- This piece closes a small tilting camera housing from behind, traps the camera, and lets its ribbon out.
- Origin: middle of the tilt axis; mm, camera level.
- Front half: 9.0 wide, 9.2 high, joined in the upright plane through the axis, with half-round pins of 2.0 diameter out to 6.5 each side.
- Camera body: 6.6 square, reaching 2.0 behind the axis.
- Ribbon: 5 wide, leaves backward at 2 below the axis. Its fitted plug is 9 wide and can't be threaded through a hole.
- Overhead: the window's head is 5.3 above the axis; the housing turns 45° nose-down beneath it.
- Underneath: a fixed ridge 11.2 wide stops the upward tilt, touching 2.65 behind the axis.
- 50,000 a year; no side cores.

The plug is wider than any hole I could afford here, so the ribbon is laid in sideways. A notch 5.2 mm wide runs from 1.4 mm below the axis out through the underside, and it is open to the joint as well. On each side of it 1.4 mm of flat underside remains to meet the stop ridge.

The half is an ABS moulding that draws straight back, with its share of the pins on the joint plane. A pocket 6.8 mm square and 2.0 mm deep takes the camera, and a 1.0 mm wall behind it makes the piece 3.0 mm deep.

At that depth the upper rear corner would swing at √(4.6² + 3.0²) = 5.5 mm and strike the window's head at 5.3 mm. A 0.7 mm bevel brings the swing down to 5.14 mm.

The model, in CadQuery:

```python
"""Camera back. y is up and z looks forward from the tilt axis, so the piece lies on -z."""

import cadquery as cq

RIB_DRAFT = 0.6
GAP = 0.1
CAMERA_WIDTH = 9.0
CAMERA_HEIGHT = 9.2
CAMERA_BACK, CAMERA_PIN_D, CAMERA_PIN_X = 3.0, 2.0, 6.5
SENSOR_SIDE = 6.6
SENSOR_BACK = 2.0
RIBBON_NOTCH, RIBBON_NOTCH_TOP = 5.2, -1.4  # in the holder's back, from the lens' axis


def camera_half(depth, pocket):
    """Half of the holder, from the pins' plane to depth, with half of each pin."""
    pins = (
        cq.Workplane("YZ")
        .circle(CAMERA_PIN_D / 2)
        .extrude(CAMERA_PIN_X, both=True)
        .edges("%CIRCLE")
        .chamfer(0.2)
    )
    half_space = cq.Workplane("XY").rect(4 * CAMERA_PIN_X, 2 * CAMERA_HEIGHT).extrude(depth)
    outline = cq.Sketch().rect(CAMERA_WIDTH, CAMERA_HEIGHT).vertices().fillet(0.5)
    holder = cq.Workplane("XY").placeSketch(outline).extrude(depth, taper=RIB_DRAFT)
    side = SENSOR_SIDE / 2 + GAP
    sensor = cq.Workplane("XY").rect(2 * side, 2 * side).extrude(pocket, taper=RIB_DRAFT)
    return pins.intersect(half_space).union(holder).cut(sensor)


# the bevel that passes the window's head
head = CAMERA_HEIGHT / 2 - 0.7
bevel = (
    cq.Workplane("YZ")
    .polyline([
        (head - 1, -CAMERA_BACK - 1),
        (head + 2, -CAMERA_BACK - 1),
        (head + 2, -CAMERA_BACK + 2),
    ])
    .close()
    .extrude(CAMERA_WIDTH, both=True)
)

# the ribbon's notch is open below and to the seam, so that the ribbon is laid in with its plug on
notch = (
    cq.Workplane("XY")
    .moveTo(0, (RIBBON_NOTCH_TOP - CAMERA_HEIGHT) / 2)
    .rect(RIBBON_NOTCH, RIBBON_NOTCH_TOP + CAMERA_HEIGHT)
    .extrude(-CAMERA_BACK)
)

result = camera_half(-CAMERA_BACK, -SENSOR_BACK).cut(bevel).cut(notch)
```
